A cylinder switch shows its state with a red and a green lamp. This window closes the housing over them and is later filled with clear resin from inside.

x runs from the window's free end toward the cable, heights from the sill it is bonded to.

- Sill: 8.2 mm wide, x 0 to 7.
- Housing hollow below the sill: begins at x 1.3, at least 5.9 mm wide.
- Housing beyond x 7: roof 3.3 mm above the sill, hollow open toward the window.
- Board: its corner rises 1.65 mm above the sill from x 1.3 onward; with its lamps it keeps within 1.1 mm of the middle.
- Surroundings: weld spatter, -10 to 60 °C, IP67 when potted.

The lamps must show through a tough outer skin, so the window is moulded in smoked polycarbonate. It continues the housing's outline: 7 mm long, 8.2 wide and 3.3 high, with 0.6 mm rounded top edges.

Inside is a room 4.1 mm wide, open below and toward the housing. It takes the board's corner, 0.35 mm below the roof, and lets the resin flow in from the housing. The roof and the free end are 1.3 mm thick.

Two rails, 5.7 mm over both, reach 1 mm below the sill into the hollow. They locate the window for bonding, with 0.1 mm of play on each side and 0.3 mm at the end.

The mould parts at the sill, and the outside has 0.6° of draft above it. The room, 3 mm deep, and the rails have 0.6° too, since straight walls would drag on the mould over their whole depth: the room widens by 0.03 mm a side from the roof down, and the rails' outer faces draw in by 0.01 mm. The gate is on the free end, where its mark meets no other part.

The model, in FreeCAD:

```python
"""Lamp window. The sill, from which the brief measures heights, lies at z = 8.7."""

import math

import FreeCAD as App
import Part
from FreeCAD import Vector

EDGE = 0.3  # chamfer of the rails' lower edges, and radius of the room's upper ones
SW_W = 8.2
SW_H = 12
SW_R = 0.6
DRAFT = 0.6
WINDOW_LEN, WINDOW_H, WINDOW_ROOM, END_WALL = 7, 3.3, 4.1, 1.3
SKIRT_W, SKIRT_H, SKIRT_PLAY = 5.7, 1, 0.3


def drafted_block(x, width, z, amount, taper):
    """Block from x to the window's end at height z, narrowing by taper along amount."""
    inset = abs(amount) * math.tan(math.radians(taper))
    (z1, i1), (z2, i2) = sorted([(z, 0), (z + amount, inset)])
    half = width / 2
    # a wedge tapers along y, so it is drawn lying down and then stood up
    block = Part.makeWedge(
        x + i1, z1, -half + i1, -half + i2, x + i2,
        WINDOW_LEN - i1, z2, half - i1, half - i2, WINDOW_LEN - i2,
    )
    block.rotate(Vector(0, 0, 0), Vector(1, 0, 0), 90)
    return block


def long_edges(shape, z):
    """The two edges along x at height z, one on each side of the middle."""
    return [
        e for e in shape.Edges
        if abs(e.CenterOfMass.z - z) < 1e-4 and abs(e.CenterOfMass.y) > 1
    ]


def window_room():
    roof = SW_H - END_WALL
    # widens from the roof down
    room = drafted_block(END_WALL, WINDOW_ROOM, roof, END_WALL - WINDOW_H - SKIRT_H, -DRAFT)
    return room.makeFillet(EDGE, long_edges(room, roof))


room, sill = window_room(), SW_H - WINDOW_H

window = drafted_block(0, SW_W, sill, WINDOW_H, DRAFT)
top_edges = [
    e for e in window.Edges
    if abs(e.CenterOfMass.z - SW_H) < 1e-4 and e.CenterOfMass.x < WINDOW_LEN - 1
]
window = window.makeFillet(SW_R, top_edges)

skirt = drafted_block(END_WALL + SKIRT_PLAY, SKIRT_W, sill, -SKIRT_H, DRAFT)
skirt = skirt.makeChamfer(EDGE, long_edges(skirt, sill - SKIRT_H))

window = window.fuse(skirt).removeSplitter().cut(room)

result = window
Part.show(result)
```
